Four of these tie the back of an incubator's chamber to a steel wall behind it, and inside the chamber they carry a lift-off air duct. Taking the chamber's inside rear face as zero, each passes a 10.2 mm hole in 1 mm stainless sheet 4 mm behind it, and ends against the 1 mm rear wall at 66 mm, where an M4 screw comes through from behind; the duct's 1 mm sheet stands 29 to 30 mm in front, with keyholes of 12 mm entry and 7.4 mm slot. With 8,000 needed a year, each must bear about 70 N of the chamber's weight across the gap, damp air, ethanol and 180 °C, and lead little heat to the wall.

Each post is a 100 mm length of 10 mm bright stainless 304 bar. The bar already fits the chamber's hole, so only the ends are turned, which keeps the work short at 8,000 a year. The post is welded into the chamber's back.

Between the sheets it acts as a beam held at both ends: 70 N x 61 mm / 2 = 2.1 N m, or about 22 MPa in a 10 mm bar. Stainless also conducts poorly. With 140 K between its ends, a post passes 0.016 x 78.5 x 140 / 61 = 2.9 W.

At the front, a groove 3 mm wide leaves a 6 mm neck for the duct's slot, with 1 mm of play on each side of the sheet. The 10 mm head overlaps the slot by 1.3 mm a side and passes the 12 mm entry. Its 1 mm chamfer helps the duct find its way on. The rear end has an M4 thread 12 mm deep.

The part in CadQuery (millimetres):

```python
"""Post. z = 0 is the front end of its head, 34 mm in front of the chamber's inside rear face; z runs back to the rear wall."""

import cadquery as cq

T = 1
WALL_Y = 585
ROOM_D = 523
DUCT_DEEP = 30
DUCT_Y = ROOM_D - DUCT_DEEP
POST_D = 10
POST_NECK = 6
POST_HEAD = 3
POST_GROOVE = 3
POST_Y = DUCT_Y - POST_HEAD - T
CONE_H = 4
POST_L = WALL_Y + CONE_H - POST_Y


def turned(profile):
    """A round piece from its (r, z) outline."""
    return cq.Workplane("XZ").polyline(profile).close().revolve(360, (0, 0, 0), (0, 1, 0))


POST_TAP = 12

r, neck = POST_D / 2, POST_HEAD + POST_GROOVE

result = turned([(0, 0), (r - 1, 0), (r, 1), (r, POST_HEAD), (POST_NECK / 2, POST_HEAD), (POST_NECK / 2, neck), (r, neck),
                 (r, POST_L - 0.5), (r - 0.5, POST_L), (2, POST_L), (2, POST_L - POST_TAP), (0, POST_L - POST_TAP)])
```
